Two detachable wings share a rear joining tube that passes through a drone's fuselage, and this part is the fixed guide for that tube. The tube is aluminium with a 1 mm wall, is ground to 15.94 mm and must slide in by hand, yet it sets the angle of both wings against a main tube 207 mm ahead. From the centreline, the guide is held by 3 mm plywood walls 76 to 79 mm out and by 6 mm ribs whose outer faces are at 156 mm; the ribs are about 23 mm deep there. An M4 screw comes down from above at 40 mm on one side and pins the joining tube. Each wing can load the tube with 310 N vertically, 160 mm out. The yearly need is 40.

Play in this guide turns straight into an error of wing angle. A bore reamed to 16 mm leaves 0.06 mm round the ground tube, which over 207 mm is 0.02°.

Drawn 6061-T6 tube, 18 mm outside with a finished wall of 1 mm, leaves 2 to 3 mm of each rib above and below. Stock with a 1 mm wall already has a 16 mm bore, give or take about 0.1 mm, so a reamer could miss parts of it. The tube is therefore bought with a 1.5 mm wall, drilled out to 15.8 mm and then reamed. It is sawn to 312 mm, so its ends are flush with the ribs' outer faces.

If the ribs gave no help, a wing's 310 N would act 81 mm beyond the plywood wall and bend the sleeve with 25 N m. Across the screw hole that is about 150 MPa, with a peak near 350 MPa at the hole's edge. The joining tube inside takes about 40% of the bending, which brings the peak to about 210 MPa, against a yield near 275 MPa.

The 4.2 mm screw hole goes through the upper wall only. A 0.5 mm chamfer at each end of the bore leads the tube in.

The part in build123d (millimetres):

```python
"""Rear sleeve."""

from build123d import *

STUB_X = 156
REAR_SLEEVE = (18, 1)
SLEEVE_LEAD = 0.5
CENTRE_X = 40
CENTRE_HOLE = 4.2
HIGH = (Align.CENTER, Align.CENTER, Align.MAX)


def drill(places, d, depth=200, both=True):
    """Holes along Z of each place, in the piece being built; without both, blind toward -Z."""
    with Locations(*places):
        Cylinder(d / 2, depth, align=Align.CENTER if both else HIGH, mode=Mode.SUBTRACT)


def tube(size, length):
    with BuildPart() as part:
        with BuildSketch(Plane.YZ):
            Circle(size[0] / 2)
            Circle(size[0] / 2 - size[1], mode=Mode.SUBTRACT)
        extrude(amount=length / 2, both=True)
    return part.part


def top_holes(size, xs, d):
    """Through the upper wall of the tube being built."""
    drill([(x, 0, size[0]) for x in xs], d, size[0], both=False)


def tube_ends(part, bore):
    """The inner or the outer edge at each end of a tube."""
    return part.edges().filter_by(GeomType.CIRCLE).group_by(SortBy.RADIUS)[0 if bore else -1]


def reamed_sleeve(size, length):
    with BuildPart() as part:
        add(tube(size, length))
        chamfer(tube_ends(part, True), SLEEVE_LEAD)
    return part.part


with BuildPart() as part:
    add(reamed_sleeve(REAR_SLEEVE, 2 * STUB_X))
    top_holes(REAR_SLEEVE, [CENTRE_X], CENTRE_HOLE)

result = part.part
```
